One finger of a powered hand, with its whole drive, is built on this part. 2,000 a year.

Datum: knuckle axis; x toward the fingertip, y out of the hand's back.

- Knuckle pin 2.5 mm, turning here; the finger's cheeks stand 7.4 mm apart.
- Fixed 2 mm pin at (4.4, 3.8) for a strut 2 mm thick.
- Screw axis at y = −9. Gears run behind x = −63.5. From there forward: bush M9 x 0.5, 2 mm long; screw collar; thrust bearing 8 x 3.5, ending 6.5 mm in; then a sliding rod, 6 mm.
- Motor: 10 mm diameter, axis y = 0, nose thread M6 x 0.5, reaching x = −29.
- A 2 mm pin at (−33, −12.2) stops the rod.
- Palm plate at y = −14, with M2 screws from below at x = −47 and −26, 4.8 mm to one side or the other, depending on the finger.
- Closing stops at 80°, on the cheeks' rear edges.
- Worst load: screw pulls 800 N forward, strut 550 N forward, knuckle pin pushes 1,350 N back.

The three big forces nearly cancel, so I keep them in one solid piece and let the palm plate carry only the remainder. The bores must line up within hundredths, which rules out a casting used as cast; I mill it from 7075-T6, then stand it on end and cut the drive's bores in line.

At the rear a block 6.5 mm long holds bearing, bush and motor nose. From there the rod's guide runs forward to x = −14.5, under a deck at y = −5.2 that clears the motor by 0.2 mm. The guide keeps 0.8 mm of metal above it and 2 mm below.

The body is 10 mm wide and narrows to a 7 mm nose between the cheeks. On the knuckle pin, 1,350 N over 2.5 × 7 mm is about 77 MPa. A slot 2.3 mm wide lets the strut into the nose, and shoulders on both flanks meet the cheeks at 80°. The screw bosses have threads on both sides, so one base serves every finger, whichever side its screws are on.

The model, in OpenSCAD:

```openscad
// Finger base. Carries one finger's motor, screw and rod, and ends in its knuckle.

$fn = 96;
eps = 0.01;

POINT_ANGLE = 140;
GEAR_MODULE = 0.5;
GEAR_TEETH = 18;
GEAR_CENTRES = GEAR_MODULE * GEAR_TEETH;
BUSH_THREAD = 9;
BUSH_PITCH = 0.5;
BUSH_LENGTH = 2;
END_PLAY = 0.1;
SCREW_COLLAR = [6, 0.9];  // the screw's collar is shut in between the bush and the thrust bearing
THRUST_D = 8;
THRUST_WIDTH = 3.5;
THRUST_AT = BUSH_LENGTH + END_PLAY + SCREW_COLLAR[1];
BLOCK = THRUST_AT + THRUST_WIDTH;
MOTOR_NOSE = [6, 3, 0.5];
GUIDE_D = 6;
ROD_FLAT = 2.1;
ROD_STOP_AT = -33;
PIN_D = 2;
PIVOT_D = 2.5;
RUN = 0.05;
// holes that hold a dowel are reamed so far under its size, and chamfered where it enters
PRESS = 0.02;
LEAD_IN = 0.25;
EYE_R = 2.2;
STRUT_ANCHOR = [4.4, 3.8];
DRIVE_AT = [-63.5, -GEAR_CENTRES];
BASE_HALF = 5;
BASE_FOOT = -14;
BASE_DECK = -5.2;
BASE_RISER = [-19, -14.5];
NOSE_HALF = 3.5;
NOSE_R = 3.4;
BASE_SCREWS = [-47, -26];
BASE_SCREW_D = 2;
BASE_SCREW_OFFSET = 4.8;
BASE_BOSS = [6.5, 7];
NOSE_SLOT = [2.3, 25, [[14.1, 0.8], [13.6, -3.7]]];  // width, saw, and its centres for the strut's eye and for its shank in the fist
CHEEK_EDGE = [[-5, -2], [4, -11.3]];  // the slanted rear edge of a first section's cheeks
// at this angle that edge lands on a shoulder on each flank of the base, which takes a push on the fist
KNUCKLE_STOP = 80;
SHOULDER_END = -6.5;
WINDOW_END = 12.5;
ROD_STOP = [ROD_STOP_AT, DRIVE_AT.y - ROD_FLAT - 0.1 - PIN_D / 2];
THROAT = -3.8;

function turned(p, degrees) =
    [p.x * cos(degrees) - p.y * sin(degrees), p.x * sin(degrees) + p.y * cos(degrees)];

function unit(v) = v / norm(v);

// The points of corner c between its neighbours a and b.
function corner(a, c, b, steps = 24) =
    len(c) == 2 ? [c] :
    let (p = [c.x, c.y],
         u = unit([a.x, a.y] - p),
         v = unit([b.x, b.y] - p),
         half = acos(u * v) / 2,
         centre = p + unit(u + v) * c[2] / sin(half),
         start = p + u * c[2] / tan(half) - centre,
         sweep = sign(cross(v, u)) * (180 - 2 * half))
    [for (i = [0:steps]) centre + turned(start, sweep * i / steps)];

// A flat face through corners [x, y], or [x, y, radius] where they are rounded.
module outline(corners) {
    n = len(corners);
    polygon([for (i = [0:n - 1])
        each corner(corners[(i + n - 1) % n], corners[i], corners[(i + 1) % n])]);
}

// Two round eyes and the web between them.
module bar(a, ra, b, rb) {
    hull() {
        translate(a) circle(ra);
        translate(b) circle(rb);
    }
}

// Enters at the origin and goes down.
module dowel_hole(d, depth) {
    r = (d - PRESS) / 2;
    translate([0, 0, -depth - eps]) cylinder(h = depth + 2 * eps, r = r);
    translate([0, 0, -LEAD_IN]) cylinder(h = LEAD_IN + 1, r1 = r, r2 = r + LEAD_IN + 1);
}

// A blind tapped hole, which ends in the drill's point.
module tapped_hole(d, depth, pitch) {
    r = (d - pitch) / 2;
    deep = depth + 3 * pitch;
    rotate_extrude()
        polygon([[0, -eps], [d / 2, -eps], [d / 2, depth], [r, depth], [r, deep],
                 [0, deep + r / tan(POINT_ANGLE / 2)]]);
}

// Rod guide, bearing pocket, bush thread and motor thread of a drive whose screw leaves the block's rear face at DRIVE_AT.
module drive_holes(guide_end) {
    translate(DRIVE_AT) rotate([0, 90, 0]) {
        translate([0, 0, -eps]) cylinder(h = guide_end - DRIVE_AT.x + 2 * eps, d = GUIDE_D);
        translate([0, 0, -eps]) cylinder(h = BLOCK + eps, d = THRUST_D + 0.1);
        tapped_hole(BUSH_THREAD, BUSH_LENGTH + 0.8, BUSH_PITCH);
    }
    translate([DRIVE_AT.x - eps, DRIVE_AT.y + GEAR_CENTRES, 0]) rotate([0, 90, 0])
        cylinder(h = BLOCK + 2 * eps, d = MOTOR_NOSE[0]);
}

module base_holes() {
    translate([0, 0, -NOSE_HALF - eps])
        cylinder(h = 2 * (NOSE_HALF + eps), d = PIVOT_D + RUN);
    translate([STRUT_ANCHOR.x, STRUT_ANCHOR.y, NOSE_HALF]) dowel_hole(PIN_D, 2 * NOSE_HALF);
    drive_holes(BASE_RISER[1]);
    translate([ROD_STOP.x, ROD_STOP.y, BASE_HALF]) dowel_hole(PIN_D, 2 * BASE_HALF);
    for (x = BASE_SCREWS, side = [-1, 1])
        translate([x, BASE_FOOT - eps, side * BASE_SCREW_OFFSET]) rotate([-90, 0, 0])
            cylinder(h = BASE_DECK - BASE_FOOT + 2 * eps, d = BASE_SCREW_D);
}

module base_profile() {
    rear = DRIVE_AT.x;
    riser = BASE_RISER[0];
    front = BASE_RISER[1];
    top = MOTOR_NOSE[0] / 2 + 1.2;
    outline([[rear, BASE_FOOT], [front, BASE_FOOT], [front, THROAT, 1.6], [0, -NOSE_R], [2, 0],
             [STRUT_ANCHOR.x, STRUT_ANCHOR.y + EYE_R], [-4, 4.5], [riser, 4.5, 2],
             [riser, BASE_DECK, 1.6], [rear + BLOCK, BASE_DECK, 1.6], [rear + BLOCK, top], [rear, top]]);
    bar([0, 0], NOSE_R, STRUT_ANCHOR, EYE_R);
}

// What the cheeks of the first section sweep, down to the shoulder.
module flank() {
    translate([SHOULDER_END, THROAT - 2])
        square([WINDOW_END - SHOULDER_END, 10 - (THROAT - 2)]);
    polygon([turned(CHEEK_EDGE[0], -KNUCKLE_STOP), turned(CHEEK_EDGE[1], -KNUCKLE_STOP), [0, THROAT - 2]]);
}

module base_blank() {
    difference() {
        linear_extrude(2 * BASE_HALF, center = true) base_profile();
        for (side = [0, 1])
            mirror([0, 0, side]) translate([0, 0, NOSE_HALF])
                linear_extrude(10 - NOSE_HALF) flank();
    }
    for (x = BASE_SCREWS)
        translate([x - BASE_BOSS[1] / 2, BASE_FOOT, -BASE_BOSS[0]])
            cube([BASE_BOSS[1], BASE_DECK - BASE_FOOT, 2 * BASE_BOSS[0]]);
}

difference() {
    base_blank();
    for (at = NOSE_SLOT[2])
        translate(at) cylinder(h = NOSE_SLOT[0], d = NOSE_SLOT[1], center = true, $fn = 192);
    base_holes();
}
```
